Two hidden pivots carry a cabinet door of about 4 kg, one at the top and one at the bottom, and must come out from inside the open door with a screwdriver; 3,000 are needed a year. Each screws into a bush in the door, tapped M6 right through, 20 mm long and 12 mm in diameter, and reaches out of its far end through 1.2 mm of door flange and a gap of 3 mm into a 5 mm hole in a frame sheet 1.21 mm thick. If someone forces the open door against its stop with 50 N at the far edge, the short lever at the hinge puts about 1,000 N across each pivot.

The door's weight is harmless; the forced stop sizes this pin. The thread ends 1 mm inside the bush, so the load in the frame sheet acts 5.8 mm from it. On a pivot of 4.8 mm, 1,000 N x 5.8 mm / 10.9 mm³ is 530 MPa. Mild steel would stay bent. 42CrMo4 bar, bought at 30 HRC, yields at about 700 MPa and can still be turned as it comes.

The pin is a screw and a pivot in one. An M6 thread runs to 19 mm below the head, and the plain tip goes on to 29 mm, so it passes the frame sheet by more than 3 mm. The tip has 0.2 mm of play in its hole. Thread and pivot are turned in one chucking and so run true to each other.

The head, 9 x 5 mm, seats on the bush and stays within its outline. A 2 mm wide neck of 4.6 mm lets the thread run out under it, and a slot of 1.2 x 2 mm takes the screwdriver.

CAD program (OpenSCAD, mm):

```openscad
// Hinge pin. Slotted screw M6 with a plain tip, which is the pivot; the head seats on z = 0.

$fn = 96;

EDGE = 0.5;  // chamfer on turned ends
BUSH_L = 20;
HINGE_THREAD = 6;
PIN_D = 4.8;
PIN_TIP = 9;
PIN_HEAD_D = 9;
PIN_HEAD_H = 5;
PIN_THREAD_L = BUSH_L - 1;
PIN_RELIEF = [4.6, 2];  // diameter, width
PIN_SLOT = [1.2, 2];  // width, depth
eps = 0.01;

module turned_body() {
    tip_z = -(BUSH_L + PIN_TIP);
    thread_chamfer = (HINGE_THREAD - PIN_D) / 2;

    rotate_extrude()
        polygon([
            [0, tip_z],
            [PIN_D / 2 - EDGE, tip_z],
            [PIN_D / 2, tip_z + EDGE],
            [PIN_D / 2, -PIN_THREAD_L],
            [HINGE_THREAD / 2, -PIN_THREAD_L + thread_chamfer],
            // thread relief
            [HINGE_THREAD / 2, -PIN_RELIEF[1]],
            [PIN_RELIEF[0] / 2, -PIN_RELIEF[1]],
            [PIN_RELIEF[0] / 2, 0],
            // head
            [PIN_HEAD_D / 2, 0],
            [PIN_HEAD_D / 2, PIN_HEAD_H - EDGE],
            [PIN_HEAD_D / 2 - EDGE, PIN_HEAD_H],
            [0, PIN_HEAD_H]
        ]);
}

module slot() {
    translate([-PIN_HEAD_D / 2 - eps, -PIN_SLOT[0] / 2, PIN_HEAD_H - PIN_SLOT[1]])
        cube([PIN_HEAD_D + 2 * eps, PIN_SLOT[0], PIN_SLOT[1] + eps]);
}

difference() {
    turned_body();
    slot();
}
```
